Through a robot's hollow wrist runs a torch cable with 30 mm end fittings, and this part lines its last stretch, keeping fume and grease apart while it turns with the tool flange by ±220° at up to 430°/s. From the reducer's output face, the flange offers a recess 40 mm across and 9.5 mm deep ahead; behind, the way leads through a 41 mm bore to a fixed lip seal for a 40 mm shaft, at 68.5 to 72.5 mm, and a fixed cable guide of 37 mm bore that ends at 72.5 mm. It carries no load beyond the cable's rubbing; one goes into each of 300 robots a year.

Seal and flange both ask for 40 mm outside, and the cable wants the widest bore that leaves a sound wall.

I take 37 mm inside, level with the cable guide, so the fittings meet no step and keep 3.5 mm all round. With 39.96 mm outside, the wall is 1.5 mm and the tube clears the 41 mm bore by 0.5 mm.

The length is 81.5 mm: the full depth of the flange's recess, where it is bonded, back to 0.5 mm short of the fixed guide. Its end lies under the seal without touching the guide.

C45 steel resists the seal's lip, which would soon groove bare aluminium. The tube is turned from seamless stock whose bore stays as drawn, so only the outside and the ends are machined. The ends are broken by 0.3 mm, except for the outside of the rear one. There, that is too little for the seal: the end would enter the lip at 39.36 mm, but a free lip for a 40 mm shaft is about 1 mm under shaft size, so it could catch on the end and be cut or folded. So the outside of the rear end has a lead-in 0.8 mm deep at 30° to the axis. It starts at 38.36 mm, about 0.3 mm inside the free lip all round, and leaves 0.7 mm of wall there. It is 1.4 mm long and, with its edges rounded by 0.3 mm, stops about 0.8 mm short of the lip's track. Blackening slows rust.

CAD program (build123d, mm):

```python
"""Wrist tube. z points to the tool flange; the reducer's output face lies at z = 116.5."""

from typing import NamedTuple
from build123d import *

LEAD = 0.5  # lead-in chamfer of bores, spigots and shaft ends
PLAY = 0.04  # spigots in their pilots, taken off the spigot


class Turned(NamedTuple):
    """A turned shape: its outside and its bore as (diameter, z) corners with z rising. Outer corners are broken by edge."""
    outside: list
    bore: list = []
    edge: float = LEAD

    def section(self):
        z0, z1 = self.outside[0][1], self.outside[-1][1]
        loop, out = [*self.outside, *(self.bore[::-1] or [(0, z1), (0, z0)])], []
        for a, b, c in zip(loop[-1:] + loop[:-1], loop, loop[1:] + loop[:1]):
            u, v = Vector((b[0] - a[0]) / 2, b[1] - a[1]), Vector((c[0] - b[0]) / 2, c[1] - b[1])
            if b[0] and u.normalized().cross(v.normalized()).Z > 0.9 and min(u.length, v.length) > 2.2 * self.edge:
                u, v = u.normalized() * self.edge, v.normalized() * self.edge
                out += [(b[0] - 2 * u.X, b[1] - u.Y), (b[0] + 2 * v.X, b[1] + v.Y)]
            else:
                out.append(b)
        return out

    def face(self):
        return Plane.XZ * Face(Wire.make_polygon([(d / 2, z) for d, z in self.section()]))


def steps(start, *lands):
    """Corners of lands (diameter, z of its end) that follow each other from z = start."""
    ends = [start, *(z for _, z in lands)]
    return [corner for (d, z), before in zip(lands, ends) for corner in ((d, before), (d, z))]


class Wave(NamedTuple):
    """A closed strain wave unit on its own crossed roller bearing. The flange lies from z = 0 to thick; the output faces +z and stands out by nose, the input faces -z."""
    flange: int
    thick: int
    body: int
    depth: float
    output: int
    output_z: float
    nose: float
    shaft: int
    bore: int
    input: int
    input_z: float


WAVE_25 = Wave(93, 7, 78, 28.5, 72, 20, 5, 48, 41, 52, -35.5)
TORCH_WAY = 37  # clear bore from the feeder to the collision sensor: the 20 mm torch cable goes through with its 30 mm end fittings
GEAR_X = (52, 59)
WRIST_TUBE_D = 40
WRIST_SEAL_X = 44
SEAL_LEAD, SEAL_LEAD_R = 0.8, 0.3  # lead-in for the seal's lip, at 30 degrees to the axis: its depth, and the radius of its edges
J6_SEAT_X = GEAR_X[1] + 2 - WAVE_25.input_z


def turned(shape):
    """Revolves a turned shape into the part that is being built."""
    revolve(shape.face(), Axis.Z)


J6_OUTPUT_X = J6_SEAT_X + WAVE_25.output_z
WRIST_TUBE = Turned([(WRIST_TUBE_D - PLAY - 2 * SEAL_LEAD, WRIST_SEAL_X + 0.5), *steps(WRIST_SEAL_X + 0.5 + SEAL_LEAD * 3 ** 0.5, (WRIST_TUBE_D - PLAY, J6_OUTPUT_X + 9.5))], steps(WRIST_SEAL_X + 0.5, (TORCH_WAY, J6_OUTPUT_X + 9.5)), 0.3)
shape = WRIST_TUBE

with BuildPart() as piece:
    turned(shape)
    lead_in = piece.faces().filter_by(GeomType.CONE).sort_by(SortBy.AREA)[-1]
    fillet(lead_in.edges().filter_by(GeomType.CIRCLE), SEAL_LEAD_R)

result = piece.part
```
